This visible part closes the top of a camera's turntable and the inner side of its single arm. From the pan axis, x toward the arm and heights over the table, it sits on a disc at 55.5 with 2.9 mm plastics screws from below at (±21, ±30); the disc has a 4.1 mm locating hole at (21, −30) and a slot at (21, 30). The arm's outer shell, fitted first, has a wall of radius 65.5 at height 51.5, leaning in 1.55°, and leaves the seam 4.5 mm inside it. A tilt shaft with a 26.5 mm collar passes at height 140.5; belt and pulley rim behind, 41.5 mm across, start at x = 41.3. The head swings at 67.6 mm about that shaft, its side ending at x = 35. A 2.5 mm upright from x = 47.4 ends at 162.5 and can steady the top. Leads reach 65.3 at x = 22. It goes on after the shaft; 20,000 a year.

A shell with a swept face, hidden bosses and a painted look without paint points to moulded white ABS. It is drawn along the pan axis, with one slide for the shaft's opening, and its wall is 2 mm.

The deck lies at 68.5, which leaves the head 140.5 − 67.6 − 68.5 = 4.4 mm. A raised strip round the shaft stands at x = 36.4, for a narrow 1.4 mm gap to the head's side.

With shell and shaft already in place, the cover comes down beside the arm, moves outward and drops its last 2.6 mm. The shaft's opening, 29.1 mm wide, is therefore 2.6 mm longer downward. Two forks at the top slip 1.9 mm over the upright's edge, so the same lift frees them.

Two of the four bosses end in 4 mm spigots for the disc's hole and slot. Lips 1.2 mm thick back the outer shell's edge up the arm. Round the belt the wall is hollowed for clearance, down to about 0.9 mm in the middle of the shoulder.

The bosses stand right behind the deck's face, and on a plain 2 mm skin their walls, 2.1 mm thick at the foot, would show as sink marks. Pilot holes that end at 66 would also leave 69.6 − 66 = 3.6 mm of solid ABS over the two nearer the arm. So all four holes run up to 1.4 mm under the face, and a groove 1.5 mm wide and 0.6 mm deep is sunk into the skin's underside round each boss's foot. The thickest spot there is then 1.4 + 2.1² / (4 × 1.4) = 2.2 mm, little more than the skin; without the groove it would be 2.5 mm.

The part in CadQuery (millimetres):

```python
"""Deck cover."""

import math
import cadquery as cq

TILT_Z = 140.5  # height of the tilt axis; the pan axis is z
WALL = 2
DRAFT = 1
BOSS_D = 6
PILOT_D = 2.3
SKIRT_Z, SKIRT_R, ARM_TAPER = 51.5, 65.5, 1.55  # lower edge, its radius, and the lean of the outer wall in degrees
RIM, DECK_SEAM = 4.5, 0.25  # from the outer wall to the seam, and the seam's width
BLEND_R = 1  # on the edges of rim, bevel and crown
SWEEP = [(0, 68.5, 0, 66.3, 51.5), (8, 68.5, 8, 66.3, 50.9), (15, 68.8, 15.2, 66.5, 49.3), (22, 69.8, 22.7, 66.9, 46.6),
         (28, 72, 30.1, 68, 43.3), (33, 76.4, 39.5, 70.6, 39.8), (35.8, 82.5, 46, 78, 37.6), (37.1, 91, 48.5, 89.6, 36.5),
         (37.7, 102, 49.1, 102, 35.8), (38, 116, 49.2, 116, 35.2), (38.2, 130, 49.4, 130, 34.3), (38.4, 142, 49.8, 142, 33),
         (38.6, 151, 50.4, 151, 31.4), (38.7, 158, 51.3, 158, 29.4), (38.8, 163.5, 52.8, 163.5, 26.4), (38.9, 168, 55.4, 168, 21.2),
         (39, 171, 58.5, 171, 14.5)]
CROWN = [(37.4, 130, 0), (38.2, 146, 0.9), (38.7, 156, 1.5), (39.8, 161.5, 1.5), (41.7, 164.6, 1.2), (45, 166.7, 0.8), (50, 167.6, 0.5), (57, 167.9, 0.5), (66, 168, 0.5)]
CROWN_Y = 28
STRIP_X, STRIP_R, STRIP_Z, STRIP_SLOPE = 36.4, 18.8, 72, 32  # raised strip: face at the tilt axis, half width, lower end, slope of its sides
STRIP_LEAN = 0.6
NECK_D = 26.5  # the tilt shaft's collar
DISC_Z = 54
DISC_T = 1.5
DISC_TOP = DISC_Z + DISC_T
DECK_BOSSES = [(x * 21, y * 30) for x in (-1, 1) for y in (-1, 1)]
SINK_GROOVE = (1.5, 0.6)  # in the skin's underside round each boss's foot, against sink marks: width and depth
SPIGOT_D, SPIGOT_L = 4, 1.2  # two bosses of the shell and two of the deck are piloted in the disc
DECK_LIFT = 2.6  # the deck rises this far to leave the rim
LAP_Z, LAP_Y, LAP_T, LAP_LEAN = (100, 142), 37.45, 1.2, 3.8  # the deck's lip behind the shell's edge: its ends, its outer face at the lower one, thickness and lean
LAP_TIP = WALL + 0.8  # it ends this far inside the outer wall
CROWN_RELIEF = [(18, 40.3), (20.3, 40.55), (21.3, 40.9), (22.4, 42.4)]  # the deck's hollow round pulley and belt: radius from the tilt axis, and x
WEB_X, WEB_T, WEB_TOP = 47.4, 2.5, 22  # the arm frame's upright
FORK_Y = 10
TIE_PLAY = 0.15


def tan(degrees):
    return math.tan(math.radians(degrees))


def polar(r, degrees):
    return r * math.cos(math.radians(degrees)), r * math.sin(math.radians(degrees))


def turned(profile):
    """A solid of revolution about z from (r, z) points."""
    return cq.Workplane("XZ").polyline(profile).close().revolve(360, (0, 0), (0, 1))


def peg(d, tip, root, at=(0, 0), draft=DRAFT):
    """A drafted boss or core pin along z, d across at its tip."""
    wide = d / 2 + abs(root - tip) * tan(draft)
    return turned([(0, tip), (d / 2, tip), (wide, root), (0, root)]).translate((*at, 0))


def wedge(w, d, tip, root, at=(0, 0), draft=DRAFT):
    """A drafted rectangular rib or pocket along z, w by d at its tip."""
    grow = abs(root - tip) * tan(draft)
    return (
        cq.Workplane("XY", origin=(*at, tip))
        .rect(w, d)
        .workplane(offset=root - tip)
        .rect(w + 2 * grow, d + 2 * grow)
        .loft(ruled=True)
    )


def wall_r(z):
    return SKIRT_R - (z - SKIRT_Z) * tan(ARM_TAPER)


def arm_cone(inset, low=SKIRT_Z, high=180):
    cone = turned([(0, low), (wall_r(low) - inset, low), (wall_r(high) - inset, high), (0, high)])
    return cone.rotate((0, 0, 0), (0, 0, 1), 180)


def is_crease(edge, body, low):
    """Whether an edge lies above a height and two faces meet there at an angle."""
    middle = edge.positionAt(0.5)
    if middle.z <= low:
        return False
    normals = [face.normalAt(middle) for face in body.faces().vals() if any(edge.isSame(e) for e in face.Edges())]
    return math.degrees(normals[0].getAngle(normals[-1])) > 8


def strip_body(inset):
    """The raised strip on the arm's inner face."""
    face = cq.Plane(origin=(STRIP_X + inset, 0, TILT_Z), xDir=(0, 1, 0), normal=(1, 0, -tan(STRIP_LEAN)))
    low = STRIP_Z - TILT_Z
    strip = cq.Workplane(face)
    for depth in (0, 5):
        r = STRIP_R - inset * tan(45 - STRIP_SLOPE / 2) + depth * tan(STRIP_SLOPE)
        x, y = polar(r, STRIP_LEAN)
        foot = x + (y - low) * tan(STRIP_LEAN)
        strip = (
            strip.workplane(offset=depth)
            .polyline([(-x, y), (-foot, low), (foot, low), (x, y)])
            .threePointArc((0, r), (-x, y))
            .close()
        )
    return strip.loft(ruled=True)


def over_crown(inset):
    """All that lies before and over the deck cover's shoulder."""
    middle, sections = [cq.Vector(x, z) for x, z, _ in CROWN], []
    inward = [(b - a).normalized().cross(cq.Vector(0, 0, 1)) for a, b in zip([middle[0], *middle], [*middle[1:], middle[-1]])]
    steps = [0.0]
    for a, b in zip(middle, middle[1:]):
        steps.append(steps[-1] + (b - a).Length)
    for side in (-1.5, 0, 1.5):
        line = [point + way * (inset + back * side**2) for point, way, (*_, back) in zip(middle, inward, CROWN)]
        section = (
            cq.Workplane("XZ", origin=(0, side * CROWN_Y, 0))
            .spline(line, parameters=steps)
            .lineTo(line[-1].x, 190)
            .lineTo(25, 190)
            .lineTo(25, line[0].y)
            .close()
        )
        sections.append(section.val())
    return cq.Solid.makeLoft(sections)


def arm_blank(inset):
    """Turntable and arm as one body with sharp edges and no top yet, or the room inset inside it."""
    edges = [math.sqrt(wall_r(row[3]) ** 2 - row[2] ** 2) for row in SWEEP]
    sections = []
    for k, (x, z, ex, ez, half) in enumerate(SWEEP):
        depth = math.hypot(ex - x, ez - z)
        slope = math.atan2(depth, edges[k] - half)
        i, j = max(k - 1, 0), min(k + 1, len(SWEEP) - 1)
        narrowing = (edges[j] - edges[i]) / math.dist(SWEEP[i][:2], SWEEP[j][:2]) * (z > TILT_Z)
        y = half - inset * (math.hypot(1, narrowing * math.sin(slope)) - math.cos(slope)) / math.sin(slope)
        side = [(y, inset), (y + 1.4 * (edges[k] - half), inset + 1.4 * depth), (y + 1.4 * (edges[k] - half), 50)]
        if k == 0:
            deck = [(0, z - inset), *((r, z - d) for r, d in side), (0, z - 50)]
        points = [(x + d * (ex - x) / depth, v, z + d * (ez - z) / depth) for v, d in side + [(-v, d) for v, d in side[::-1]]]
        sections.append(cq.Wire.makePolygon([cq.Vector(*p) for p in points], close=True))
    return (
        cq.Workplane("YZ")
        .polyline(deck)
        .close()
        .revolve(180, (0, 0), (0, 1))
        .union(cq.Solid.makeLoft(sections))
        .intersect(arm_cone(inset, SKIRT_Z - inset))
    )


def in_deck(edge):
    x, y, z = edge.positionAt(0.5).toTuple()
    return math.hypot(x, y) < wall_r(z) - RIM


def arm_body(inset=0):
    """The body that the deck cover is part of, or the room inset inside it."""
    body = arm_blank(inset).cut(over_crown(inset))
    return (
        body.edges()
        .filter(lambda edge: is_crease(edge, body, SKIRT_Z + 1) and in_deck(edge))
        .fillet(BLEND_R)
        .union(strip_body(inset))
    )


DECK_PILOTS = DECK_BOSSES[2:]
WEB_MIDDLE = WEB_X + WEB_T / 2
ROOM = arm_body(WALL)


def spigot(at):
    low = DISC_TOP - SPIGOT_L
    profile = [(0, low), (SPIGOT_D / 2 - 0.3, low), (SPIGOT_D / 2, low + 0.3), (SPIGOT_D / 2, DISC_TOP), (0, DISC_TOP)]
    return turned(profile).translate((*at, 0))


def deck_bosses():
    """The deck's screw bosses, and the two forks under the arm's top."""
    edge = TILT_Z + WEB_TOP
    bosses = cq.Workplane("XY")
    for at in DECK_BOSSES:
        bosses = bosses.union(peg(BOSS_D - 0.2, DISC_TOP, 72, at))
    for at in DECK_PILOTS:
        bosses = bosses.union(spigot(at))
    for side in (-1, 1):
        bosses = bosses.union(wedge(15, 1.2, edge - DECK_LIFT + 0.7, 172, (WEB_X, side * FORK_Y), 0.5))
    bosses = bosses.cut(wedge(WEB_T + 2 * TIE_PLAY, 4 * FORK_Y, edge + 0.4, edge - DECK_LIFT, (WEB_MIDDLE, 0), 6))
    bosses = bosses.intersect(arm_body(WALL / 2))
    for at in DECK_BOSSES:
        bosses = bosses.cut(peg(PILOT_D - 0.25, 69, DISC_Z, at, 0.5))  # right through; the thinned skin closes them
    return bosses


def sink_grooves():
    """Round pockets that thin the skin over and round the bosses; the bosses then fill their middles."""
    wide, deep = SINK_GROOVE
    grooves = cq.Workplane("XY")
    for at in DECK_BOSSES:
        grooves = grooves.union(peg(BOSS_D + 2 * wide, 72, 60, at))
    return grooves.intersect(ROOM.translate((0, 0, deep)))


def neck_opening(start=25):
    """The hole for the tilt shaft, longer downward so that the deck can be lifted out of the rim."""
    return (
        cq.Workplane("YZ", origin=(start, 0, TILT_Z - DECK_LIFT / 2))
        .slot2D(DECK_LIFT + NECK_D + 2.6, NECK_D + 2.6, 90)
        .extrude(STRIP_X + 3 - start)
    )


def lap_slabs(width, top, start):
    """Two leaning slabs, from the inner faces of the deck's lips outward."""
    inner = [(LAP_Y - LAP_T - (z - LAP_Z[0]) * tan(LAP_LEAN), z) for z in (LAP_Z[0], top)]
    return (
        cq.Workplane("YZ", origin=(start, 0, 0))
        .polyline(inner + [(y + width, z) for y, z in inner[::-1]])
        .close()
        .extrude(30)
        .mirror("XZ", union=True)
    )


def deck_hollow():
    """The room under the deck cover; the wall thickens toward its lips, and thins round the pulley."""
    relief = turned([(0, CROWN_RELIEF[0][1] - 1), *CROWN_RELIEF, (CROWN_RELIEF[-1][0], WEB_X), (0, WEB_X)])
    return (
        ROOM.cut(lap_slabs(10, 175, STRIP_X))
        .union(relief.rotate((0, 0, 0), (0, 1, 0), 90).translate((0, 0, TILT_Z)))
    )


def deck_lips():
    return lap_slabs(LAP_T, LAP_Z[1], WEB_X - 3).intersect(arm_cone(LAP_TIP))


deck = (
    arm_body()
    .intersect(arm_cone(RIM + DECK_SEAM, 40))
    .cut(deck_hollow())
    .cut(sink_grooves())
    .cut(neck_opening())
    .union(deck_bosses())
    .union(deck_lips())
)

result = deck
```
